Needed: the small gear on the servo motor that turns a palletizing arm's waist, 300 a year. All depths are in mm from the motor's flange.

- Shaft: Ø35, ending at 79, with a shoulder at 5, a key 10 × 8 × 56 and an M8 thread in its end.
- Mating wheel: 108 teeth, module 2.5, 20°, 180 between axes, its teeth between depths 62 and 84.
- Room: a well of Ø104, closed at depth 92. Whatever holds the gear on must fit in too.
- The motor is lowered in with the gear already on it, and the teeth must find each other blind.
- Torque 27 N·m rated and 60 N·m peak, in both directions, up to 3,000 rpm.
- Tooth play in the pair no more than 0.15.
- Lubrication: grease.

With 180 between axes, 36 teeth complete the pair, and their Ø95 tip circle clears the well. The teeth run from depth 60 to 86, so they overlap the wheel by 2 on each side and small errors in height don't matter.

A Ø55 hub reaches back from the teeth to the shaft's shoulder. Over the keyway it still has 6.7 of steel. The end has a Ø45 recess, 6 deep, for a washer and a countersunk screw. The recess's floor lies at 80 and the shaft ends at 79, so the washer presses the gear against its shoulder and not itself against the shaft.

I turn the blank from pre-hardened 42CrMo4, broach the keyway, grind the bore and hob the teeth on that bore. Nothing is quenched afterwards, so the teeth stay concentric. The leading tooth ends are chamfered 1.5 for blind entry.

CAD program (build123d, mm):

```python
"""Waist pinion."""

import math
from typing import NamedTuple
from build123d import *

STOCK = 3
LEAD = 0.6
SLIP = 0.04
CORD, GROOVE_W, GROOVE_DEPTH = 2, 3, 1.6  # O-rings
SLOT_TRAVEL = 2  # a dowel's slot is so much longer than it is wide
PX = (1, 0, 0)
PZ = (0, 0, 1)


def polar(r, angle, centre=(0, 0)):
    return centre[0] + r * math.cos(math.radians(angle)), centre[1] + r * math.sin(math.radians(angle))


class Motor(NamedTuple):
    """A housed servo motor. Depths run back from its flange; the sockets point along +X."""
    name: str
    kg: float
    frame: float
    pilot: tuple  # diameter, height
    screws: tuple  # circle's radius, thread, tapped depth
    flange: float
    body: float
    cap: tuple  # diameter, length
    fins: int
    shaft: tuple  # diameter, length, thread in its end
    key: tuple  # DIN 6885: width, height, length
    sockets: tuple  # power, encoder: (depth, distance of the mouth from the axis)
    plugs: tuple  # their threads, which differ so that the leads can't be swapped
    seal: tuple = ()  # a lip seal in its pilot, where its shaft stands in grease: the lip's free bore, outside, width


BIG = Motor("AC servo motor 180, 4.3 kW 27 N m 380 V 16 A, 1500 rpm rated and 3000 at most, 24 V brake, 23-bit absolute encoder, PTC thermal protector, oil-tight shaft", 26, 180, (114.3, 4), (100, 12, 20), 18, 275, (104, 55), 48, (35, 79, 8), (10, 8, 56), ((211, 141), (303, 84)), (28, 25), (38.5, 52, 5))
MODULE = 2.5
PINION_TEETH = 36
BACKLASH = 0.07


class Facing(NamedTuple):
    """An open round face. enter: the side on which the cutter has room."""
    at: tuple
    way: tuple
    d: float
    cored: float = 0
    enter: tuple = PX


class Recess(NamedTuple):
    """A round recess with a flat floor, from `above` over its mouth; a fit has a lead-in."""
    at: tuple
    way: tuple
    d: float
    depth: float
    cored: float = 0
    above: float = 0
    fit: bool = False


class Groove(NamedTuple):
    """Takes an O-ring of this bore in a face."""
    at: tuple
    way: tuple
    bore: float


class Undercut(NamedTuple):
    """Widens a bore from at onward; a fit is open at its far side, and has its lead-in there."""
    at: tuple
    way: tuple
    d: float
    width: float
    bore: float
    fit: bool = False


class Slot(NamedTuple):
    """Takes a reducer's dowel. It fits the dowel across and points at the pilot, so that the pilot alone centres and the dowel alone clocks."""
    at: tuple
    way: tuple
    dowel: float
    depth: float
    pilot: tuple = (0, 0)

    def width(self):
        return self.dowel + SLIP

    def plane(self):
        return Plane(self.at, x_dir=Vector(*self.at[:2]) - Vector(*self.pilot), z_dir=self.way)


class Drilling(NamedTuple):
    at: tuple
    way: tuple
    d: float
    depth: float
    above: float = 0
    reamed: bool = False
    flat: bool = False
    sunk: float = 0
    jig: bool = False  # in a jig the reamer goes as deep as the drill

    def pilot(self):
        return round(self.d - (0.2 if self.d <= 13 else 0.5) * self.reamed, 2)

    def drill_depth(self):
        return self.depth + (self.reamed and not self.jig)


def point_of(d):
    """Length of a 118 degree drill's point."""
    return d / 2 / math.tan(math.radians(59))


def turned(profile, plane=Plane.XY):
    """A body of revolution about the plane's normal, from (diameter, z) corners."""
    with BuildPart() as body:
        with BuildSketch(Plane.XZ):
            with BuildLine():
                Polyline([(d / 2, z) for d, z in profile], close=True)
            make_face()
        revolve(axis=Axis.Z)
    return body.part.solid().moved(plane.location)


def cylinder(d, z0, z1, at=(0, 0), plane=Plane.XY):
    return Solid.make_cylinder(d / 2, abs(z1 - z0), Plane((*at, min(z0, z1)))).moved(plane.location)


def block(x0, x1, y0, y1, z0, z1):
    return Solid.make_box(x1 - x0, y1 - y0, z1 - z0, Plane((x0, y0, z0)))


def cutter(f):
    """What a machined feature takes away."""
    if isinstance(f, Groove):
        small, large = f.bore + CORD - GROOVE_W, f.bore + CORD + GROOVE_W
        return turned([(small, 0), (large, 0), (large, GROOVE_DEPTH), (small, GROOVE_DEPTH)], Plane(f.at, z_dir=f.way))
    if isinstance(f, Slot):
        with BuildPart() as slot:
            for grow, depth, taper in ((0, f.depth, 0), (LEAD, LEAD, 45)):
                with BuildSketch(f.plane()):
                    SlotCenterToCenter(SLOT_TRAVEL, f.width() + 2 * grow)
                extrude(amount=depth, taper=taper)
        return slot.part
    if isinstance(f, Facing):
        side = [(f.d, -STOCK - 2), (f.d, 0)]
    elif isinstance(f, Recess):
        mouth = [(f.d + 2 * LEAD, 0), (f.d, LEAD)] if f.fit else [(f.d, -f.above)]
        side = [*mouth, (f.d, f.depth)]
    elif isinstance(f, Undercut):
        side = [(f.d, 0), *([(f.d, f.width - LEAD), (f.d + 2 * LEAD, f.width)] if f.fit else [(f.d, f.width)])]
    elif isinstance(f, Drilling):
        mouth = [(f.sunk, 0), (f.d, (f.sunk - f.d) / 2)] if f.sunk else [(f.d, -f.above)]
        pilot = [(f.pilot(), f.depth), (f.pilot(), f.drill_depth())] * (f.drill_depth() > f.depth)
        side = [*mouth, (f.d, f.depth), *pilot, *([] if f.flat else [(0, f.drill_depth() + point_of(f.pilot()))])]
    else:
        mouth = [(f.sunk, 0), (f.m, (f.sunk - f.m) / 2)] if f.sunk else [(f.m, -f.above)]
        side = [*mouth, (f.m, f.depth), (f.core(), f.depth), (f.core(), f.drill_depth()), (0, f.drill_depth() + point_of(f.core()))]
    inner = max(getattr(f, "cored", 0) - 2, 0) if isinstance(f, Facing) or isinstance(f, Recess) and not f.depth else 0
    floor = [(inner, side[-1][1])] if side[-1][0] else []
    return turned([(inner, side[0][1]), *side, *floor], Plane(f.at, z_dir=f.way))


def outline(corners, grow=0):
    """A face through corners (x, y, radius), counter-clockwise, grown all round."""
    spots, edges, marks = [Vector(x, y) for x, y, _ in corners], [], []
    for k, (_, _, r) in enumerate(corners):
        here = spots[k]
        come, go = (here - spots[k - 1]).normalized(), (spots[(k + 1) % len(spots)] - here).normalized()
        turn = math.atan2(come.cross(go).Z, come.dot(go))
        right_in, right_out, run = Vector(come.Y, -come.X), Vector(go.Y, -go.X), r * math.tan(abs(turn) / 2)
        middle = (right_in + right_out).normalized()
        if r:
            signed = math.copysign(r, turn)
            centre = here - come * run - right_in * signed
            marks.append([centre + way * (signed + grow) for way in (right_in, middle, right_out)])
        else:
            marks.append([here + middle * (grow / math.cos(turn / 2))])
    for mark, following in zip(marks, marks[1:] + marks[:1]):
        if len(mark) == 3:
            edges.append(Edge.make_three_point_arc(*mark))
        if (following[0] - mark[-1]).length > 1e-5:
            edges.append(Edge.make_line(mark[-1], following[0]))
    return Face(Wire(edges))


def swept_round(corners, plane=Plane.XY):
    """A body of revolution from corners (radius, z, corner radius)."""
    with BuildPart() as body:
        with BuildSketch(Plane.XZ):
            add(outline(corners))
        revolve(axis=Axis.Z)
    return body.part.solid().moved(plane.location)


def toothed(teeth):
    """An involute spur gear's face, 20 degrees, with a tooth on +X."""
    pitch = MODULE * teeth / 2
    base, tip, root = pitch * math.cos(math.radians(20)), pitch + MODULE, pitch - 1.25 * MODULE
    involute = lambda r: math.degrees(math.sqrt((r / base) ** 2 - 1) - math.acos(base / r))
    half = lambda r: 90 / teeth - math.degrees(BACKLASH / 2 / pitch) + involute(pitch) - involute(r)
    start = max(base, root + 0.3 * MODULE)
    flank = [(root, half(start) + math.degrees(0.2 * MODULE / root)), *[(r, half(r)) for r in (start + (tip - start) * k / 4 for k in range(5))]]
    edges = []
    for k in range(teeth):
        at = 360 * k / teeth
        rise, fall = [polar(r, at - a) for r, a in flank], [polar(r, at + a) for r, a in flank[::-1]]
        edges += [Edge.make_spline(rise), Edge.make_three_point_arc(rise[-1], polar(tip, at), fall[0]), Edge.make_spline(fall),
                  Edge.make_three_point_arc(fall[-1], polar(root, at + 180 / teeth), polar(root, at + 360 / teeth - flank[0][1]))]
    return Face(Wire(edges))


HUB_FILLET = 1
TOOTH_LEAD = 1.5
PINION_HUB, PINION_Z, PINION_SINK, PINION_KEYWAY = 55, (5, 60, 86), (45, 6), BIG.shaft[0] / 2 + 3.3  # DIN 6885


def tooth_lead(teeth, z):
    """Chamfers the ends of the teeth that slide into mesh."""
    tip = MODULE * (teeth + 2)
    return turned([(tip - 2 * TOOTH_LEAD - 2, z + 1), (tip + 2, z - TOOTH_LEAD - 1), (tip + 2, z + 1)])


foot, neck, end = PINION_Z
with BuildPart() as piece:
    extrude(toothed(PINION_TEETH).moved(Pos(0, 0, neck)), end - neck)
    add(tooth_lead(PINION_TEETH, end), mode=Mode.SUBTRACT)
    add(swept_round([(0, foot, 0), (PINION_HUB / 2, foot, 0), (PINION_HUB / 2, neck, HUB_FILLET), (35, neck, 0), (35, end, 0), (0, end, 0)]))
    add(cutter(Recess((0, 0, foot), PZ, BIG.shaft[0], end - foot, fit=True)), mode=Mode.SUBTRACT)
    add(cylinder(PINION_SINK[0], end - PINION_SINK[1], end), mode=Mode.SUBTRACT)
    add(block(0, PINION_KEYWAY, -BIG.key[0] / 2, BIG.key[0] / 2, foot, end), mode=Mode.SUBTRACT)

result = piece.part
```
